This holder carries a plug-in roughness pick-up inside a drive. Datum: pick-up axis at the socket's mouth; x rearward, y sideways, z up, mm.

- Pick-up: spigot Ø6 × 10, 0.5° draft, shoulder Ø9. Flats 2.3 off-axis face 120° and 240° from +y; a third, 2.5 off, faces +y. No play; swapped by hand.
- Spring plunger M3 × 7 at x 4.5, z 0.6 presses into a notch across the third flat: floor 2.1 off-axis, x 3.2–4.2, flanks 25°. Its ball bears on the rear flank and so holds the shoulder home.
- Three contacts on Ø3 at 60°, 180°, 300°, rear ends at x 19.8; 1.75 high, 0.9 wide, shoulders 1.3 wide 2.3 ahead of the end, barbs 1.45.
- Leaf spring 0.2 × 8.8 on z −0.8, front edge x 32.8, under a 1 mm plate; M1.6 screws (35, ±1.8).
- Lead clamp, 4 wide, on z −0.4; M1.6 screw (26.5, −0.8).
- The last 1.5 of a 19 rearward stroke must lift it 0.5 on to a fixed plate: front edge x 24, top z −1.6, y 4.8–9.6.
- 0.4 N upward at x −58. Workshop; 3,000 yearly.

It must insulate three contacts and still hold the pick-up's aim, so I mould it in glass-filled PBT, which is stiff and takes up little water. The M3 and M1.6 threads are cut afterwards.

The socket copies the spigot. The two flats of the vee fit without play, while the round and the third flat have 0.1 mm of room, so the plunger always pushes the spigot into the same seat. The mouth flares by 0.5 mm. Behind it, stepped slots take the contacts: a narrow step stops their shoulders, and the width before it grips the barbs.

The body goes on as an open trough with 1.3 mm walls, light and with room for the leads, and a raised seat for their clamp. At its end a step meets the leaf's front edge. I leave that corner sharp, because the edge lines up the pick-up.

A wing reaches out to y 7 over the fixed plate. Its underside ends in a ramp of 1 in 2, which climbs 0.5 mm in the last millimetre of the stroke. The wing also gives the plunger its length of thread.

The part in CadQuery (millimetres):

```python
"""Detector holder. The detector is the pick-up; the brief's datum, its axis at the socket's mouth, lies at (31.5, 0, 6.8) here."""

import math
import cadquery as cq

SIDES = (-1, 1)


def sin(degrees):
    return math.sin(math.radians(degrees))


def cos(degrees):
    return math.cos(math.radians(degrees))


def tan(degrees):
    return math.tan(math.radians(degrees))


def about(middle, size):
    return middle - size / 2, middle + size / 2


def grown(span, by):
    return span[0] - by, span[1] + by


def mid(span):
    return (span[0] + span[1]) / 2


ROOT_R, SEAT_R = 0.6, 0.25  # inside corners of the mouldings, and those in which another piece sits
LEG_Z = 5.2
SHAFT_D = 3
SHAFT_Z = 7.5
LEAF_T = 0.2
LEAF_X = (69, 75.5)
LEAF_Z = SHAFT_Z - SHAFT_D / 2
PAIR_Y = 1.8  # screws that stand side by side
HOLDER_SCREW_X = 66.5
SMALL_TAP = 1.6
CLAMP_W = 4
CLAMP_SCREW_Y = -7.8
DETECTOR_Z = 6.8
TUBE_X = (-7.5, 31.5)
SPIGOT_X, SPIGOT_D, SPIGOT_FLAT, SPIGOT_LEAD = (TUBE_X[1], 41.5), 6, 2.3, 0.5  # two flats form a vee, which is also the key
CONTACT_X = (SPIGOT_X[1] + 0.2, 51.3)
CONTACT_SPAN = 1.75
CONTACT_LUG = ((2.3, 1.3), (2.8, 1.3), (3.4, 1.45))  # from the fold, and width: shoulder, foot and tip of the barbs on each shank
CONTACT_SLOT = ((3.8, 1.55), (CONTACT_LUG[0][0], 1.35), (0, 1))  # likewise, where its steps end: room round the leaves, grip on the barbs, way for the tail
PINS = [(1.5 * cos(a), DETECTOR_Z + 1.5 * sin(a)) for a in (60, 300, 180)]
HOLDER_X, HOLDER_W, HOLDER_Z, HOLDER_WALL = (TUBE_X[1], 50, HOLDER_SCREW_X - 2.2, LEAF_X[0]), 8.8, (2.3, 9, 11.3), 1.3
TROUGH_Z, TROUGH_CLAMP = 3.9, (58, 7, 6.4)  # floor of the holder's trough, and the lead clamp on a seat across it
SPRING_PLATE_T = 1
TROUGH_SCREW = (TROUGH_CLAMP[0], TROUGH_CLAMP[1] + CLAMP_SCREW_Y)
WING_X, WING_Y, WING_TOP, RAMP_RUN, RAMP_RISE = (TUBE_X[1], 36.5, 38.5), 7, 10, 1, 0.5  # the ramp lifts the wing by 0.5
BALL_PLUNGER = (3, 7)
BALL_FLAT, BALL_AT = 2.5, (36, 2.55, DETECTOR_Z + 0.6)  # the plunger is screwed on to the spigot's third flat, and backed off a sixth of a turn


def slab(x, y, z):
    """A box between two places on each axis."""
    return cq.Workplane("XY", origin=(mid(x), mid(y), mid(z))).box(x[1] - x[0], y[1] - y[0], z[1] - z[0])


def pad(x, y, root, tip, r, draft=1):
    """A rounded pad or pocket along z that narrows from its root."""
    plane = cq.Plane(origin=(mid(x), mid(y), root), xDir=(1, 0, 0), normal=(0, 0, 1 if tip > root else -1))
    outline = cq.Sketch().rect(x[1] - x[0], y[1] - y[0]).vertices().fillet(r)
    return cq.Workplane(plane).placeSketch(outline).extrude(abs(tip - root), taper=draft)


def pair(x):
    return [(x, side * PAIR_Y) for side in SIDES]


def spigot_section(x, play=0, grow=0):
    """The spigot's round with a flat for the ball plunger and the vee's two flats opposite it; the vee has no play."""
    r = SPIGOT_D / 2 + play + grow
    ball = math.degrees(math.acos((BALL_FLAT + play + grow) / r))  # half the angle that each flat takes up
    vee = math.degrees(math.acos((SPIGOT_FLAT + grow) / r))

    def rim(angle):
        return r * cos(angle), r * sin(angle)

    return (
        cq.Workplane("YZ", origin=(x, 0, DETECTOR_Z))
        .moveTo(*rim(-ball))
        .lineTo(*rim(ball))
        .threePointArc(rim(60), rim(120 - vee))
        .lineTo(*rim(120 + vee))
        .threePointArc(rim(180), rim(240 - vee))
        .lineTo(*rim(240 + vee))
        .threePointArc(rim(300), rim(-ball))
        .close()
        .val()
    )


def spigot(rows, play=0):
    """The spigot or its socket along x, with half a degree of draft; each row is a place and how much it is grown there."""
    sections = [spigot_section(x, play, grow - (x - SPIGOT_X[0]) * tan(0.5)) for x, grow in rows]
    return cq.Workplane(obj=cq.Solid.makeLoft(sections, True))


def holder_socket():
    """The hollow that takes the detector's spigot, with a lead-in, and the stepped slots of the three contacts behind it."""
    socket = spigot([(HOLDER_X[0], SPIGOT_LEAD), (HOLDER_X[0] + SPIGOT_LEAD, 0), (CONTACT_X[0], 0)], 0.1)
    for y, z in PINS:
        for back, width in CONTACT_SLOT:
            socket = socket.union(
                slab((HOLDER_X[0], min(CONTACT_X[1] - back, HOLDER_X[1])), about(y, width), about(z, CONTACT_SPAN + 0.05))
            )
    return socket


drilled = True

front, trough, tail, end = HOLDER_X
low, side, top = HOLDER_Z
wide, ramp, neck = about(0, HOLDER_W), LEG_Z - RAMP_RISE, CONTACT_X[0] + HOLDER_WALL

holder = (
    cq.Workplane("XZ")
    .polyline([
        (front, low), (end, low), (end, LEAF_Z), (tail, LEAF_Z), (tail, LEAF_Z + LEAF_T + SPRING_PLATE_T), (tail - 4, side),
        (trough + 1, side), (trough, top - 1), (neck + 0.5, top - 1), (neck, top), (front, top),
    ])
    .close()
    .extrude(HOLDER_W, both=True)
    .edges("|Y")
    .filter(lambda e: front + 1 < e.Center().x < tail - 1)
    .fillet(ROOT_R)  # the step for the leaf spring stays sharp
)
lower, upper = [pad((front - 2, end), wide, LEAF_Z, tip, 0.5) for tip in (low, top)]
holder = holder.intersect(lower.union(upper))

hollow = pad((trough - 0.2, tail - HOLDER_WALL), grown(wide, -HOLDER_WALL), top, TROUGH_Z, 1)
holder = holder.cut(hollow.faces("<Z").edges().fillet(SEAT_R))
holder = holder.union(pad(about(TROUGH_CLAMP[0], CLAMP_W), grown(wide, -HOLDER_WALL / 2), TROUGH_Z, TROUGH_CLAMP[2], 0.2))

# wing with the lifting ramp; it carries the ball plunger
wing = (
    cq.Workplane("XZ", origin=(0, WING_Y, 0))
    .polyline([
        (front, ramp), (WING_X[1], ramp), (WING_X[2], ramp + (WING_X[2] - WING_X[1]) * RAMP_RISE / RAMP_RUN),
        (WING_X[2] - 0.05, WING_TOP), (front, WING_TOP),
    ])
    .close()
    .extrude(WING_Y - HOLDER_W / 2 + 0.5)
)
holder = holder.union(wing).cut(holder_socket())

if drilled:
    holder = holder.cut(
        cq.Workplane("XZ", origin=(0, WING_Y, 0)).moveTo(*BALL_AT[::2]).circle(BALL_PLUNGER[0] / 2).extrude(WING_Y)
    )
    holder = holder.cut(
        cq.Workplane("XY", origin=(0, 0, low))
        .pushPoints([*pair(HOLDER_SCREW_X), TROUGH_SCREW])
        .circle(SMALL_TAP / 2)
        .extrude(top - low)
    )

result = holder
```
